This is the floor of a spraying drone's body; arms and legs both bolt to it. Datum: its centre, x to the right.

- On top, six arm clamps, every 60° from x: tapped M3 at radii 88 and 126, 20.5 mm either side of the arm.
- Six M3 posts on top at radius 126.5, midway between arms.
- Power board on M3 spacers at (±43, ±25). It carries 50 V.
- Below, four leg blocks: tapped M4 at x ±81 and ±100, y ±54.
- Battery socket through the plate at (0, 108): body 44 x 20, M3 at x ±28.
- Leads pass down at (0, -76) to a 20 mm grommet.

The leg blocks and foam gaskets lie against the underside, over most of the post and socket screws. The surrounding shell leaves 144 mm of radius at the arms and 136 between. Legs, tank and battery pull down with about 340 N at full thrust. We need 300 a year.

The plate has to carry load and insulate under a live board, so I use phenolic laminate, 3 mm thick, drilled and routed from flat sheet. The 340 N is 85 N a leg. Each leg's strut points at x ±99 on the plate, right beside the outer M4 screw, so that screw takes nearly all of it, about 82 N. Under its 7 mm head that presses the laminate with less than 4 MPa, which it bears easily.

The outline follows the shell: 136 mm out at the arms and 132 mm between them, which leaves at least 4 mm all round.

Post and socket screws are countersunk from below, 6.8 mm across, because a raised head would hold the leg blocks and the foam off the plate. The countersink is 1.7 mm deep and leaves 1.3 mm of straight hole. The other screws have plain clearance holes, 3.4 mm for M3 and 4.5 mm for M4.

The socket opening is 44.6 x 20.6 mm, 0.3 mm clear on each side, with 2.2 mm corners that a 4 mm cutter can reach. The lead hole matches the grommet's 20 mm.

The model, in build123d:

```python
"""Lower plate."""

import math
from build123d import *

ARMS, ARM_STEP = range(6), 60
M3_CLEAR = 3.4
M4_CLEAR = 4.5
M3_SINK = 6.8
PLATE_PLAN = (136, 28, 132, 34)
PLATE_T = 3
SADDLE_R = 107
SADDLE_SCREWS = [(x, y) for x in (-19, 19) for y in (-20.5, 20.5)]
POST_R = 126.5
PDB_SCREWS = [(x, y) for x in (-43, 43) for y in (-25, 25)]
MAIN_SOCKET_Y = 108
MAIN_SOCKET = (44, 20)
MAIN_SCREW_X = 28
GROMMET_Y = -76
GROMMET_HOLE = 20
STRUT_Y = 54
SEAT_SCREW_X = (81, 100)


def polar(r, angle, across=0):
    a = math.radians(angle)
    return r * math.cos(a) - across * math.sin(a), r * math.sin(a) + across * math.cos(a)


def ring_of(r, count, start=0):
    return [polar(r, start + 360 * k / count) for k in range(count)]


def rods(points, d, start, end, plane=Plane.XY, mode=Mode.ADD):
    """Cylinders square to the plane, from start to end along its normal."""
    with Locations(*[plane.offset((start + end) / 2).location * Pos(*p) for p in points]):
        Cylinder(d / 2, abs(end - start), mode=mode)


def holes(points, d, start, end, plane=Plane.XY):
    rods(points, d, start, end, plane, Mode.SUBTRACT)


def sinks(points, d, z, way, plane=Plane.XY):
    """90 degree countersinks, d across at z, that narrow toward way."""
    with Locations(*[plane.offset(z).location * Pos(*p) * Rot(0 if way > 0 else 180, 0, 0) for p in points]):
        Cone(d / 2, d / 2 - 2, 2, align=(Align.CENTER, Align.CENTER, Align.MIN), mode=Mode.SUBTRACT)


def pad(width, length, corner, z, at=(0, 0)):
    with BuildSketch(Plane.XY.offset(z)) as sketch:
        with Locations(at):
            RectangleRounded(width, length, corner)
    return sketch.sketch


def lobed(plan, z, inset=0.0, size=1.0, corner=8):
    """The body's outline: a lobe at each arm and a flat between them, drawn in by inset."""
    lobe_r, lobe_w, flat_r, flat_w = plan
    step = math.atan2(polar(lobe_r, -30, lobe_w)[0] - flat_r, -polar(lobe_r, -30, lobe_w)[1] - flat_w)
    lobe_w -= inset * math.tan((math.radians(30) + step) / 2)
    flat_w += inset * math.tan(step / 2)
    points = [polar(size * (r - inset), ARM_STEP * k + turn, size * w) for k in ARMS
              for r, turn, w in ((lobe_r, 0, -lobe_w), (lobe_r, 0, lobe_w), (flat_r, 30, -flat_w), (flat_r, 30, flat_w))]
    with BuildSketch(Plane.XY.offset(z)) as sketch:
        Polygon(*points, align=None)
        fillet(sketch.vertices().sort_by_distance((0, 0, 0))[12:], max(corner - inset, 1.5))
    return sketch.sketch


def round_the_arms(points, r=0, turn=0):
    return [polar(r + x, ARM_STEP * k + turn, y) for k in ARMS for x, y in points]


SEAT_SCREWS = [(sx * x, y) for sx in (1, -1) for y in (-STRUT_Y, STRUT_Y) for x in SEAT_SCREW_X]
MAIN_SCREWS = [(x, MAIN_SOCKET_Y) for x in (-MAIN_SCREW_X, MAIN_SCREW_X)]

with BuildPart() as plate:
    extrude(lobed(PLATE_PLAN, 0), PLATE_T)
    holes(round_the_arms(SADDLE_SCREWS, SADDLE_R) + ring_of(POST_R, 6, 30) + PDB_SCREWS + MAIN_SCREWS, M3_CLEAR, 0, PLATE_T)
    sinks(ring_of(POST_R, 6, 30) + MAIN_SCREWS, M3_SINK, 0, 1)
    holes(SEAT_SCREWS, M4_CLEAR, 0, PLATE_T)
    holes([(0, GROMMET_Y)], GROMMET_HOLE, 0, PLATE_T)
    extrude(pad(MAIN_SOCKET[0] + 0.6, MAIN_SOCKET[1] + 0.6, 2.2, 0, (0, MAIN_SOCKET_Y)), PLATE_T, mode=Mode.SUBTRACT)

result = plate.part
```
